- Job: keep two coils of different phases apart in one slot of a 400 V motor stator, and where they leave it.
- The stack is 45 mm long. Radii are from the shaft's axis, along the middle of the slot.
- The coils lie from about 30 to 37 mm, with a 1.5 mm lane between them.
- Plastic cheeks at the lane's outer end, up to 37.9 mm, leave a gap of about 0.7 mm. The lined slot floor is at 38.0 mm, the stator's bore at 26 mm.
- The coil formers stand 6.5 mm out of the stack at each end. A circuit board lies 7.8 mm beyond one end.
- It goes in lengthwise by hand after winding, then everything is potted in class F epoxy.
- 240,000 a year.

What is needed is a thin, stiff insulating wall that slides into a narrow lane. Polyester film does that, and a steel-rule die cuts it flat with no forming.

The film is 0.5 mm thick. It passes the 0.7 mm gap between the cheeks, which then keep its outer edge near the middle of the 1.5 mm lane. They take only about 0.8 mm of its width, with 0.2 mm of play, so further in it can lean across the 0.5 mm beside it and touch a coil. The full thickness of film still parts the two coils, and epoxy fills the room that is left.

The strip is 10.4 mm wide, from 27.5 to 37.9 mm radius, so it reaches past the coils on both edges and stops just short of the slot floor. It is 60 mm long and stands 7.5 mm out of the stack at each end: 1 mm past the coil formers, so the end turns are parted too, and 0.3 mm short of the board. The corners are rounded to 1 mm so that they don't catch on the way in.

CAD program (FreeCAD, mm):

```python
"""Phase separator. A strip of polyester film between the two coils of a slot; it stands out beyond the bobbins at both ends."""

import FreeCAD as App
import Part
from FreeCAD import Vector

SHEET_T = 0.5
SHEETS = 90
STACK_L = SHEETS * SHEET_T
SEPARATOR_T, SEPARATOR_IN, SEPARATOR_OUT = 0.5, 27.5, 37.9
BOBBIN_TOP = 6.5
POTTING_COVER = 1

length = STACK_L + 2 * (BOBBIN_TOP + POTTING_COVER)
strip = Part.makeBox(SEPARATOR_OUT - SEPARATOR_IN, length, SEPARATOR_T, Vector(SEPARATOR_IN, -length / 2, 0))
corners = [e for e in strip.Edges if e.BoundBox.ZLength > SEPARATOR_T / 2]

result = strip.makeFillet(1, corners)
Part.show(result)
```
